On each side of the mast a warning lamp projects a red line on the floor. The lamp sits lower than the only place we can fix it, so we need a plate to carry it. Two per truck, 300 a year.

Datum: midway between two M8 threads, 30 apart on a level line, in the outer face of a steel mast tie. The tie reaches 13 above the threads and 52 below.

The lamp's bracket has two 6.6 holes, 60 apart on a level line, 95 below datum and centred on it. Its foot is 28 high and lies flat against the plate. There is no access behind the plate once it is up. Lamp and bracket weigh about 0.6 kg. The line on the floor must not shake visibly as the truck drives.

A flat hanging plate is the simplest link between the two hole patterns. With no access behind, the bracket's screws need threads in the plate, and 7.94 mm S355 gives M6 more than its diameter. The same thickness keeps the free end steady: only 63 of plate hangs below the tie, with 0.6 kg on it.

The top is 60 wide and ends level with the tie's upper edge. Its two 9 mm holes leave 10.5 of plate at each side. Lower down it widens to 90, which leaves 12 beside the M6 threads, and it ends 20 below their centres, so the bracket's foot rests on it over its full height of 28. The shoulders slope and are rounded, to leave no sharp corner at the truck's side.

It is laser-cut, tapped and powder-coated on its own, and screwed on instead of welded, so a bent one can be changed. The outline is symmetrical and fits either side.

The model, in build123d:

```python
"""Lamp plate, drawn flat with y up. Heights count from the floor, so the brief's datum is at x = -115, y = 2515, on the face z = 0."""

import math
from build123d import *

T8 = 7.94
CLEAR = {3: 3.4, 4: 4.5, 5: 5.5, 6: 6.6, 8: 9, 10: 11, 12: 13.5, 16: 17.5}
SIDES = (-1, 1)
OUTER_TOP = 2528
LAMP_PITCH = 60
SIDE_LAMP = (-115, 2420)
LAMP_PLATE_SCREWS = [(y, 2515) for y in (-130, -100)]


def inset(points, by):
    """Corners (x, y, radius) of a polygon, moved to the left of its sides."""
    moved = []
    for a, b, c in zip([points[-1], *points], points, [*points[1:], points[0]]):
        u, v = (Vector(b[:2]) - Vector(a[:2])).normalized(), (Vector(c[:2]) - Vector(b[:2])).normalized()
        p = Vector(b[:2]) + Vector(-u.Y - v.Y, u.X + v.X) * (by / (1 + u.dot(v)))
        moved.append((p.X, p.Y, *(r - math.copysign(1, u.cross(v).Z) * by for r in b[2:])))
    return moved


def outline(points, smaller=0):
    """A face from its corners (x, y) or (x, y, radius)."""
    if sum(a[0] * b[1] - a[1] * b[0] for a, b in zip(points, [*points[1:], points[0]])) < 0:
        points = points[::-1]
    points, corners = inset(points, smaller), []
    for a, b, c in zip([points[-1], *points], points, [*points[1:], points[0]]):
        p = Vector(b[:2])
        u, v = (Vector(a[:2]) - p).normalized(), (Vector(c[:2]) - p).normalized()
        if len(b) < 3 or b[2] <= 0:
            corners.append([p])
            continue
        half = math.acos(u.dot(v)) / 2
        run = b[2] / math.tan(half)
        corners.append([p + u * run, p + (u + v).normalized() * (b[2] / math.sin(half) - b[2]), p + v * run])
    edges = []
    for corner, after in zip(corners, [*corners[1:], corners[0]]):
        edges += [Edge.make_three_point_arc(*corner)] if len(corner) == 3 else []
        edges.append(Edge.make_line(corner[-1], after[0]))
    return Face(Wire(edges))


def whole(half):
    """A row of corners, after its mirror image."""
    return [(-p[0], *p[1:]) for p in half[::-1] if p[0]] + list(half)


def holes(d, points, plane=Plane.XY, depth=None):
    """Holes square to a plane: right through, or so deep under it."""
    with Locations(*[plane.location * Pos(*p) for p in points]):
        Cylinder(d / 2, depth or 400, align=(Align.CENTER, Align.CENTER, Align.MAX if depth else Align.CENTER), mode=Mode.SUBTRACT)


y, z = SIDE_LAMP
with BuildPart() as part:
    extrude(Pos(y, 0) * outline(whole([(45, z - 20, 5), (45, z + 20, 10), (30, z + 40, 10), (30, OUTER_TOP, 5)])), T8)
    holes(CLEAR[8], LAMP_PLATE_SCREWS)
    holes(6, [(y + s * LAMP_PITCH / 2, z) for s in SIDES])

result = part.part
```
